This gearbox body, 40 a year, holds the worm drive that swings a robot's flipper, in grease and shut against grit. From the wheel's axis at the pod wall's inner face (mm, z outwards), it fits an Ø48 hole in the 5 mm wall with M4 at 0/33 and ±12/-54; a 6905 bearing at z -5 to 4 takes up to 2.5 kN radially; an Ø54 worm wheel turns at z -31 to -15. The Ø26 worm lies along x at y -36, z -23, in two 6200 bearings at x -38 to -29 and 20 to 29, with 1 kN thrust; a motor flange meets x -36 with M3 at y -36±20, z -23±14. A lid with an Ø56 spigot closes z -41 on the wall's screw pattern; an Ø16 post stands at 42.5/-40, and a belt guide starts at y -62.

Worm and wheel must keep 36 mm between crossed axes under a 1 kN thrust. I put both worm bearings and the output bearing in one block of 6061-T6, milled in three set-ups: wall side, lid side and motor side.

An Ø47.92 spigot centres the box in the pod wall and holds the output bearing. Putting that bearing partly within the wall's thickness keeps it close to the pinion outside. A 1 mm shoulder with an Ø37 opening stops it. Behind it an Ø56 room gives the wheel 1 mm all round.

The worm's bore is one Ø30 cut from the motor face, so both bearings share an axis. It ends 4 mm before the far face, and that floor takes the thrust one way: 1,000 N / (π × 30 × 4) = 2.7 MPa in shear. The motor flange takes it the other way. The near bearing stands 2 mm out and centres the motor flange.

The outline follows the rooms closely. It ends at x = 33 to pass the post by 1.5 mm, and at y = -59 above the belt guide.

The model, in build123d:

```python
"""Worm housing."""

import math
from functools import cache
from build123d import *

def polar(radius, angle, centre=(0, 0)):
    return (centre[0] + radius * math.cos(math.radians(angle)), centre[1] + radius * math.sin(math.radians(angle)))


def corners(x, y, centre=(0, 0)):
    return [(centre[0] + i * x, centre[1] + j * y) for i in (-1, 1) for j in (-1, 1)]


def span(steps):
    return sum(step[1] for step in steps)


THREAD_PITCH = {3: 0.5, 4: 0.7, 5: 0.8, 6: 1, 8: 1.25}
LEAD_IN = 0.4
MILLED_PILOT = 0.08
BEARINGS = {6001: (12, 28, 8), 6200: (10, 30, 9), 6808: (40, 52, 7), 6903: (17, 30, 7), 6904: (20, 37, 9), 6905: (25, 42, 9)}
SEATS = {number: outside - 0.01 for number, (_, outside, _) in BEARINGS.items()}  # M7, for outer rings
POD_SIDE_T = 5
WORM_MODULE = 2
WORM_TEETH = 25
WORM_R = 11
WORM_Y, WORM_Z, WORM_FROM = -(WORM_R + WORM_MODULE * WORM_TEETH / 2), -23, -38
WORM = [(10, 9), (15, 15), (2 * (WORM_R + WORM_MODULE), 28), (15, 6), (10, 9)]
HOUSING_X, HOUSING_END, HOUSING_H, HOUSING_R, HOUSING_FACE = 36, 33, 41, 31, (46, 36)
HOUSING_SPIGOT, HOUSING_ROOM, HOUSING_SHOULDER, SHOULDER_BORE, RING_RELIEF = 48, 56, 4, 37, 24
HOUSING_FLOOR = HOUSING_SHOULDER - BEARINGS[6905][2]
HOUSING_SCREWS = [(0, 33), (-12, -54), (12, -54)]
FLANGE_SCREWS = corners(20, 14)
STANDING = (Align.CENTER, Align.CENTER, Align.MIN)
HANGING = (Align.CENTER, Align.CENTER, Align.MAX)
CENTRE = [(0, 0)]


def top(z):
    return Plane.XY.offset(z)


def under(z):
    """A face that looks down; y runs the other way on it."""
    return Plane((0, 0, z), (1, 0, 0), (0, 0, -1))


def turned_over(points):
    return [(x, -y) for x, y in points]


def drill(face, points, d, depth):
    with Locations(face), Locations(*points):
        Cylinder(d / 2, depth, align=HANGING, mode=Mode.SUBTRACT)


def tap(face, points, d, depth):
    """A blind thread, with its core hole three pitches deeper."""
    drill(face, points, d, depth)
    drill(face, points, round(d - THREAD_PITCH[d], 1), depth + 3 * THREAD_PITCH[d])


def sink(face, points, d, mouth):
    with Locations(face), Locations(*points):
        Cone(d / 2, mouth / 2, (mouth - d) / 2, align=HANGING, mode=Mode.SUBTRACT)


def bore(face, points, d, depth):
    drill(face, points, d, depth)
    sink(face, points, d, d + 2 * LEAD_IN)


def taut_normals(circles):
    """The outward direction of each straight round (centre, radius) circles that are listed anticlockwise."""
    return [math.degrees(math.atan2(q[1] - p[1], q[0] - p[0]) - math.acos((r - s) / math.dist(p, q)))
            for (p, r), (q, s) in zip(circles, circles[1:] + circles[:1])]


def round_circles(circles):
    """The taut outline round such circles."""
    normals = taut_normals(circles)
    with BuildSketch() as sketch:
        with BuildLine():
            for k, (p, r) in enumerate(circles):
                q, s = circles[(k + 1) % len(circles)]
                if r:
                    CenterArc(p, r, normals[k - 1], (normals[k] - normals[k - 1]) % 360)
                Line(polar(r, normals[k], p), polar(s, normals[k], q))
        make_face()
    return sketch.sketch


def housing_outline():
    low, high = WORM_Y - HOUSING_FACE[0] / 2, WORM_Y + HOUSING_FACE[0] / 2
    return round_circles([((HOUSING_END, low), 0), ((HOUSING_END, high), 0), ((0.5, 0), HOUSING_R), (HOUSING_SCREWS[0], 5),
                          ((-0.5, 0), HOUSING_R), ((-HOUSING_X, high), 0), ((-HOUSING_X, low), 0)])


def motor_face():
    """The face of the worm housing that the motor is on."""
    return Plane((-HOUSING_X, WORM_Y, WORM_Z), (0, 1, 0), (-1, 0, 0))


@cache
def make_worm_housing():
    """Packed with grease, between sealed bearings."""
    worm_depth = HOUSING_X + WORM_FROM + span(WORM)
    with BuildPart() as housing:
        extrude(housing_outline(), -HOUSING_H)
        Cylinder((HOUSING_SPIGOT - MILLED_PILOT) / 2, POD_SIDE_T, align=STANDING)
        chamfer(housing.edges().group_by(Axis.Z)[-1], LEAD_IN)
        bore(under(-HOUSING_H), CENTRE, HOUSING_ROOM, HOUSING_H + HOUSING_FLOOR)
        bore(under(HOUSING_FLOOR), CENTRE, SEATS[6905], HOUSING_SHOULDER - HOUSING_FLOOR)
        drill(top(POD_SIDE_T), CENTRE, SHOULDER_BORE, POD_SIDE_T)
        bore(motor_face(), CENTRE, SEATS[6200], worm_depth)
        drill(motor_face(), CENTRE, RING_RELIEF, worm_depth + 1)
        tap(motor_face(), FLANGE_SCREWS, 3, 7)
        tap(top(0), HOUSING_SCREWS, 4, 8)
        tap(under(-HOUSING_H), turned_over(HOUSING_SCREWS), 4, 8)
    return housing.part


result = make_worm_housing()
```
